A tracked mower's chassis has two upright steel side plates. This part joins them at the front and keeps them square. 500 a year.

Datum: the plates' front ends, at their top face, mid-machine.
- The plates are 5 mm thick, with inner faces 610 mm apart, and 70 mm deep at this end.
- Their top edges are folded inward, 5 mm thick with a 5 mm inside radius. The folded edges face each other 564 mm apart.
- The part finishes flush with the plates' front ends and top.
- The cutter deck rises behind it, to 42 mm below the datum and to 11 mm behind the front ends. Above that level there is room to the rear, but at the top only to 30 mm behind the front ends, where the cranks that lift the deck swing, leaning forward by up to 48° from upright.
- With the machine standing on two opposite corners, one end is pushed up and the other down with 400 N, while the plates keep both ends from turning.
- Wet grass, stones and hands meet it.

The deck leaves 11 mm behind the front ends, so a box section as deep as the plates has no room. A flat face with a flange on top does: the flange runs back 25 mm, above the deck's reach and 5 mm short of the cranks at the top. As they lean over it, they clear its edge by 5 mm × cos 48° = 3 mm.

I cut it from 3 mm S235 by laser and fold it once. The face is 70 mm deep, like the plates. Its ends reach under the plates' folded edges to the inner faces, with corners of 5 mm radius to follow the bend, so they can be welded there. The flange is 564 mm long and butts against the folded edges. A 3 mm notch at each end frees the bend.

The notch is the weakest place, with 61 mm of face left. There 400 N × 283 mm = 113 N m acts on 3 × 61² / 6 = 1,860 mm³, or 61 MPa.

All edges are broken by 0.3 mm for the hands. Four 6.6 mm holes in the face and three in the flange complete it.

The model, in CadQuery:

```python
"""Front beam."""

import cadquery as cq

SHEET = 3
RAIL = 5
EDGE_BREAK = 0.3  # on large sheet pieces that a hand meets; small ones are tumbled
M6_HOLE = 6.6
HALF = 310
FRONT = -400
TOP = 330
INSIDE = HALF - RAIL
BEAM_DEPTH = 70
BEAM_FLANGE = 25
FLANGE = 28
BEAM_FACE_HOLES, BEAM_FACE_Z, BEAM_TOP_HOLES, BEAM_TOP_Y = (-230, -52, 52, 230), 312, (-155, 0, 155), -383

reach, under = HALF - FLANGE, -2 * SHEET
relief = under - SHEET

# Upright face with its ears
face = (
    cq.Workplane("XZ")
    .moveTo(0, -(BEAM_DEPTH + RAIL) / 2)
    .rect(2 * INSIDE, BEAM_DEPTH - RAIL)
    .pushPoints([(x, BEAM_FACE_Z - TOP) for x in BEAM_FACE_HOLES])
    .circle(M6_HOLE / 2)
    .extrude(-SHEET)
    .edges("|Y and >Z")
    .fillet(RAIL)
)
gap = cq.Workplane("XZ").rect(2 * (reach + SHEET), -2 * relief).extrude(-SHEET)

# Bend and top flange
flange = (
    cq.Workplane("YZ")
    .moveTo(BEAM_FLANGE, 0)
    .lineTo(2 * SHEET, 0)
    .tangentArcPoint((0, under), relative=False)
    .lineTo(0, relief)
    .lineTo(SHEET, relief)
    .lineTo(SHEET, under)
    .tangentArcPoint((2 * SHEET, -SHEET), relative=False)
    .lineTo(BEAM_FLANGE, -SHEET)
    .close()
    .extrude(reach, both=True)
)
top_holes = (
    cq.Workplane("XY")
    .pushPoints([(x, BEAM_TOP_Y - FRONT) for x in BEAM_TOP_HOLES])
    .circle(M6_HOLE / 2)
    .extrude(-SHEET)
)

# The notches beside the bend have rounded corners
beam = (
    face.cut(gap)
    .union(flange)
    .cut(top_holes)
    .edges("|Y")
    .filter(lambda e: abs(e.Center().z - relief) < 1e-3)
    .fillet(1.4)
)


def on_rim(e):
    """True for the edges of the outline and holes, not those across the sheet or along the bend."""
    across = abs(e.Length() - SHEET) < 1e-3
    bend = abs(e.Length() - 2 * reach) < 1e-3 and e.Center().y < BEAM_FLANGE - 1
    return not across and not bend


result = beam.edges().filter(on_rim).chamfer(EDGE_BREAK)
```
